Gas already compressed on its way down outside a spinning sleeve has to be driven up again inside it, then fall freely round a 48 mm motor column to the outlet at about 4 mbar. Heights are from a shoulder in the lower end of the fixed outer stator, 6061 aluminium, which offers an 82 mm bore, 4 mm deep, below that shoulder: the sleeve is 70 mm inside from 5 to 34 mm, narrows to 64 mm at the rotor's hub at 42 mm, and the column ends at 26 mm. For 300 pumps a year we need the fixed part inside the sleeve, which turns clockwise seen from above at 60,000 rpm and at that speed grows by 0.07 mm in radius.

Because the sleeve grows away from this part, the gap can start small: 0.25 mm, from a working diameter of 69.5 mm. Eight grooves, 4.15 mm wide and 1.2 mm deep, run up it with a 48 mm lead, leaving lands of 1.85 mm. They're left-handed, so the clockwise sleeve drags gas upward. They can be shallow, since the gas arrives compressed.

Below the grooves the body is necked to 66.7 mm, slightly under their floors, so each groove is open to the gas coming round the sleeve's rim. The top ends at 33 mm, 1 mm short of the sleeve's taper and 9 mm below the hub, where the gas turns inward. A 61 mm bore leaves it 6.5 mm all round the column.

I turn the part from 6061, like the outer stator, so shared warmth doesn't loosen the joint. The flange is 82.08 mm across, for a shrink fit. Heating the outer stator by 100 K opens its bore by 82 x 0.0000236 x 100 = 0.19 mm, enough to drop it in.

The part in FreeCAD (millimetres):

```python
"""Inner drag stator, upright; z = 0 lies 44 mm above the outer stator's shoulder, which the flange's top meets at z = -44."""

import FreeCAD as App
import Part
from FreeCAD import Vector


def steps(z, *lands):
    """Lathe profile [(diameter, z), ...] from z upward; each land is (diameter, z at which it ends)."""
    starts = [z] + [end for _, end in lands]
    return [p for start, (d, end) in zip(starts, lands) for p in ((d, start), (d, end))]


SLEEVE_ID = 70
DRAG_LEAD = 48
DRAG_LOW = -44
INNER_GAP, INNER_STARTS, INNER_W, INNER_DEEP = 0.25, 8, 4.15, 1.2  # at speed the sleeve grows 0.07 away from this gap
INNER_D, INNER_BORE, INNER_LOW, INNER_TOP = SLEEVE_ID - 2 * INNER_GAP, 61, -38, -11
DRAG_SEAT, DRAG_SHRINK, DRAG_END = 82, 0.08, -48  # the inner stator's flange is shrunk into the outer one's end
INNER_OUT = steps(DRAG_END, (DRAG_SEAT + DRAG_SHRINK, DRAG_LOW), (INNER_D - 2 * INNER_DEEP - 0.4, INNER_LOW), (INNER_D, INNER_TOP))
INNER_IN = steps(DRAG_END, (INNER_BORE, INNER_TOP))


def section(outside, inside):
    """Half section between two lathe profiles."""
    points = [Vector(d / 2, 0, z) for d, z in outside + inside[::-1]]
    return Part.Face(Part.makePolygon(points + points[:1]))


def drag_channel(d, depth, width, low, high, lefthand=False):
    """One helical groove in the face of diameter d; it runs out at both ends."""
    start = low - (width + 1) / 2
    helix = Part.makeHelix(DRAG_LEAD, high - low + width + 1, d / 2, 0, lefthand)
    helix.translate(Vector(0, 0, start))
    r1, r2 = d / 2 - depth, d / 2 + depth
    z1, z2 = start - width / 2, start + width / 2
    profile = Part.makePolygon([Vector(r1, 0, z1), Vector(r2, 0, z1), Vector(r2, 0, z2), Vector(r1, 0, z2), Vector(r1, 0, z1)])
    return Part.Wire(helix.Edges).makePipeShell([profile], True, True)


channel = drag_channel(INNER_D, INNER_DEEP, INNER_W, INNER_LOW, INNER_TOP, lefthand=True)
stator = section(INNER_OUT, INNER_IN).revolve(Vector(0, 0, 0), Vector(0, 0, 1), 360)
stator = stator.cut([channel.rotated(Vector(0, 0, 0), Vector(0, 0, 1), i * 360 / INNER_STARTS) for i in range(INNER_STARTS)])

result = stator.removeSplitter()
Part.show(result)
```
